A lunar rover finds the sun with a sensor block, 24 x 24 x 6 mm, which needs a cover on the deck with a small opening above its centre that admits light from up to 45° off the vertical. Taking the deck point below that centre as datum, M2.5 threads lie at x ±13.5, y ±21, their captive washers are 6 mm across, and the sensor's lead comes up through a 12 mm hole at the datum. The same part carries a 6 mm mirror cube for alignment, at an upper corner where it can be sighted from two sides. Four are needed a year, for sunlight and vacuum.

The sensor and the mirror cube should keep their places relative to each other, so one solid piece of milled 6061 holds both. The body is 34 mm square and 16 mm high, with 2 mm walls and a 30 mm cavity open to the deck. The sensor is bonded under the 3 mm roof, and its lead drops straight into the deck's hole.

The opening is 5 mm wide. A 90° countersink widens it to 10 mm, so the roof hardly shades light at 45°.

At one corner a step 7 mm square and 2 mm deep takes the cube. It leaves 1 mm beside the cube for adhesive and 1 mm of roof below it. The two outer sides stay open for sighting.

Feet 2 mm thick stick out 7.5 mm on two sides, just enough for the 6 mm washers. The outside is nickel plated.

The model, in FreeCAD:

```python
"""Sensor housing."""

import FreeCAD as App
import Part
from FreeCAD import Vector

CLEAR = {2: 2.4, 2.5: 2.9, 3: 3.4, 5: 5.5, 6: 6.4}
RIB = 2
SENSOR_W = 34
SENSOR_H = 16
SENSOR_FOOT_W = 49
SENSOR_FOOT_T = 2
SENSOR_SCREW = (13.5, 21)
APERTURE_D, APERTURE_SINK_D, SENSOR_ROOF_T = 5, 10, 3
CUBE_REBATE = 7
CUBE_SINK = 2


def four(x, y):
    return [(i * x, j * y) for i in (-1, 1) for j in (-1, 1)]


def box(w, d, h, x=0, y=0, z=0):
    """A box centred on x and y that stands on z."""
    return Part.makeBox(w, d, h, Vector(x - w / 2, y - d / 2, z))


def rounded_box(w, d, h, r, x=0, y=0, z=0):
    """A box with its upright edges rounded."""
    b = box(w, d, h, x, y, z)
    return b.makeFillet(r, [e for e in b.Edges if e.BoundBox.ZLength > h / 2])


def holes(points, d, depth, z):
    """Cutters for holes that go down from z."""
    return [Part.makeCylinder(d / 2, depth, Vector(x, y, z - depth)) for x, y in points]


SENSOR_HOLES = four(*SENSOR_SCREW)

housing = box(SENSOR_W, SENSOR_FOOT_W, SENSOR_FOOT_T)
housing = housing.fuse(box(SENSOR_W, SENSOR_W, SENSOR_H)).removeSplitter()
housing = housing.cut(rounded_box(SENSOR_W - 2 * RIB, SENSOR_W - 2 * RIB, SENSOR_H - SENSOR_ROOF_T, 3.5))

# countersunk aperture, 90 degrees
sink = (APERTURE_SINK_D - APERTURE_D) / 2
housing = housing.cut(Part.makeCylinder(APERTURE_D / 2, SENSOR_H))
housing = housing.cut(Part.makeCone(APERTURE_D / 2, APERTURE_SINK_D / 2, sink, Vector(0, 0, SENSOR_H - sink)))

housing = housing.cut(holes(SENSOR_HOLES, CLEAR[2.5], SENSOR_FOOT_T, SENSOR_FOOT_T))

# seat of the mirror cube
housing = housing.cut(
    rounded_box(2 * CUBE_REBATE, 2 * CUBE_REBATE, CUBE_SINK, 2.1, SENSOR_W / 2, -SENSOR_W / 2, SENSOR_H - CUBE_SINK)
)

result = housing.removeSplitter()
Part.show(result)
```
